When a toy robot is picked up, its drive axle must not fall out of the swivelling nylon turret that holds it, and this piece closes the turret from below. Taking the turret's lower face as datum, 4 mm above the floor, the 2 mm axle lies 5 mm up in two downward-open slots, 2.4 mm wide at the mouth, in walls centred 8.55 mm either side of the middle; 18 mm wheels, 4 mm wide, turn at ±12 mm along the axle, and the turret's disc, its top 16.4 mm up, has two through slots of 2.4 × 5.4 mm, centred 10.75 mm fore and aft. It must go on without screws, allow the nylon to swell by 1%, and stay within the turret's 17 mm radius; 100,000 a year.

Floor load goes into the turret, so the cover only carries the wheel set's own weight. A plate 1.2 mm thick and 16.6 mm in radius does that, and leaves 2.8 mm to the floor when pushed up against the turret. Its hooks have 0.3 mm of play, so it normally hangs at 2.5 mm. Two cut-outs 17 mm wide clear the wheels.

Two small fingers enter the axle's slots and stop 0.1 mm under the axle with the plate pushed up, or 0.4 mm as it hangs, so they hold it without braking it.

Two hooks, 5 mm wide and 1.2 mm thick, pass through the disc and catch 0.44 mm over its top. Each is nearly 17 mm long, so snapping in strains it by only 1.5 × 1.2 × 0.44/16.7² = 0.3%, easy for ABS. With the plate pushed up, the barbs sit 0.3 mm above the disc, more than the 0.16 mm that the nylon can swell.

The plate has a window below each barb. Through it a blade of the injection mould forms the barb's underside, so no slide is needed.

The model, in build123d:

```python
"""Turret cover. z is measured from the floor, 4 mm below the turret's lower face; the axle lies along y."""

import math
from build123d import *

THIN = 1.2
DRAFT = 0.6
RUN_BORE = 2.2
TURRET_R = 17.0
TURRET_Z = 20.4
TURRET_Y = 9.45
TURRET_FOOT = 4.0
WHEEL_D = 18.0
AXLE_Z = WHEEL_D / 2
HOOK_X, HOOK_W, BARB, BARB_ROOM, BARB_H = 11.0, 5.0, 0.6, 0.3, 1.8
CATCH_Z = TURRET_Z + BARB_ROOM
ADD, CUT, CLIP = Mode.ADD, Mode.SUBTRACT, Mode.INTERSECT


def lean(height, draft=DRAFT):
    return abs(height) * math.tan(math.radians(draft))


def drafted(outline, root, tip, draft=DRAFT, mode=ADD):
    """Extrudes an outline along z, narrowing from the root to the tip."""
    faces = [Pos(0, 0, root) * (f if (f.normal_at().Z > 0) == (tip > root) else -f) for f in outline.faces()]
    extrude(faces, amount=abs(tip - root), taper=draft, mode=mode)


def oblongs(places, dx, dy, corner=0.0):
    with BuildSketch(mode=Mode.PRIVATE) as outline:
        with Locations(*places):
            RectangleRounded(dx, dy, corner) if corner else Rectangle(dx, dy)
    return outline.sketch


def block(x0, x1, y0, y1, root, tip, draft=DRAFT, mode=ADD):
    drafted(oblongs([((x0 + x1) / 2, (y0 + y1) / 2)], abs(x1 - x0), abs(y1 - y0)), root, tip, draft, mode)


def section(points, plane=Plane.XZ):
    with BuildSketch(plane, mode=Mode.PRIVATE) as outline:
        Polygon(*points, align=None)
    return outline.sketch


def hook_window(s):
    """The room under a hook's barb, from the cover's window up."""
    with BuildPart(mode=Mode.PRIVATE) as window:
        x = s * (HOOK_X + THIN / 2)
        block(x, x + s * 3, -HOOK_W / 2 - 0.3, HOOK_W / 2 + 0.3, TURRET_FOOT - THIN, CATCH_Z)
    return window.part


foot, catch = TURRET_FOOT - THIN, CATCH_Z
with BuildPart() as cover:
    with BuildSketch(Plane.XY.offset(foot)):
        Circle(TURRET_R - 0.4)
        with Locations(*[(0, s * (TURRET_Y + 5)) for s in (-1, 1)]):
            Rectangle(WHEEL_D - 1, 10, mode=CUT)
    extrude(amount=THIN)
    # Fingers that close the axle's seats
    drafted(oblongs([(0, s * (TURRET_Y - 0.8)) for s in (-1, 1)], 2, THIN), TURRET_FOOT, AXLE_Z - RUN_BORE / 2)
    # Two hooks
    for s in (-1, 1):
        back, tilt = HOOK_X - THIN / 2, lean(catch - foot)
        hook = [(back, TURRET_FOOT), (back + THIN + 1, TURRET_FOOT), (back + THIN + tilt + BARB, catch), (back + THIN + tilt + BARB, catch + 0.5), (back + tilt + 0.7, catch + BARB_H), (back + tilt + 0.02, catch + BARB_H)]
        with BuildPart():
            extrude(section([(s * x, z) for x, z in hook]), amount=HOOK_W, both=True)
            block(-TURRET_R, TURRET_R, -HOOK_W / 2, HOOK_W / 2, TURRET_FOOT, catch + BARB_H, DRAFT, CLIP)
        add(hook_window(s), mode=CUT)

result = cover.part
```
